Design the piece that joins a panel lift's cradle to its hinge. Datum is the hinge pin: 10 mm, level, running crosswise. Distances go back toward the mast or up.

- The pin passes through a rocker, 66 mm wide. Its flat top lies 17 mm up, from 16 to 139 mm back. Level, the cradle rests on this top.
- The cradle's beam, 50 mm wide, is welded on above, its middle 110 mm back.
- Tilted 65°, the cradle is stopped by a separate flat plate welded to the front of your piece, 21 mm ahead of the pin. The rocker meets it 35 to 50 mm below the pin with about 1 kN.
- A collar lies 27 mm below the pin, from 72 to 158 mm back and 66 mm wide. Rocker and cradle together rock 10° sideways over it, about a line 8 mm below the pin.

Cradle and sheet weigh about 820 N. 3,000 a year.

The rocker's flat top is the natural rest for a level cradle, so I set a channel over it, open downward. The web lies on the rocker and the beam stands on the web.

It is 3 mm S235, laser-cut and bent on the press brake. At 73 mm outside it leaves 0.5 mm beside the rocker on each side. It runs from 21 mm ahead of the pin to 135 mm back, level with the beam's rear face.

The side walls have two depths. At the front they go down 62 mm, so that they back up the stop plate beyond the place where the rocker meets it. From 45 mm back they hang only 20 mm below the pin. At 10° of rock their lower edge then still passes just under 1 mm above the collar.

The pin holes are 10.3 mm. Tilted, weight and stop force together load the pin with at most 1.8 kN, which is 30 MPa of bearing pressure in each wall. A 7 mm hole goes through the web.

The model, in OpenSCAD:

```openscad
// Pivot box.

$fn = 96;

PIN_HOLE = 10.3;
BEAM_Y = 110;
ROCKER_TOP = 17;
BOX_W = 73;
BOX_T = 3;
BOX_FRONT = -21;
BOX_DEEP = -62;
BOX_SIDE = [[10, -62], [45, -20]];
BOX_HOLES = [20, 7];
BEAM_W = 50;
HEAD_BACK = BEAM_Y + BEAM_W / 2;

shoulder = ROCKER_TOP - BOX_T;
eps = 0.01;

// A block with its two top corners rounded, standing on y = -below.
module arch(w, h, r, below = 0) {
    intersection() {
        translate([-w / 2, -below])
            square([w, h + below]);
        hull() {
            translate([-w / 2, -below])
                square([w, h - r + below]);
            for (x = [-1, 1] * (w / 2 - r))
                translate([x, h - r])
                    circle(r);
        }
    }
}

// The web and the two bends of a channel that opens downward and runs along y.
module saddle(w, t, top, ends) {
    translate([0, ends[1], top - 3 * t])
        rotate([90, 0, 0])
            linear_extrude(ends[1] - ends[0])
                difference() {
                    arch(w, 3 * t, 2 * t);
                    arch(w - 2 * t, 2 * t, t, below = eps);
                }
}

module side() {
    rotate([90, 0, 90])
        linear_extrude(BOX_T)
            difference() {
                polygon(concat(
                    [[BOX_FRONT, shoulder], [BOX_FRONT, BOX_DEEP]],
                    BOX_SIDE,
                    [[HEAD_BACK - BOX_T, BOX_SIDE[1][1]], [HEAD_BACK, shoulder]]
                ));
                circle(d = PIN_HOLE);
            }
}

module box() {
    difference() {
        union() {
            saddle(BOX_W, BOX_T, ROCKER_TOP + BOX_T, [BOX_FRONT, HEAD_BACK]);
            for (x = [BOX_W / 2 - BOX_T, -BOX_W / 2])
                translate([x, 0, 0])
                    side();
        }
        translate([0, -4, ROCKER_TOP - eps])
            cylinder(d = BOX_HOLES[1], h = BOX_T + 2 * eps);
    }
}

box();
```
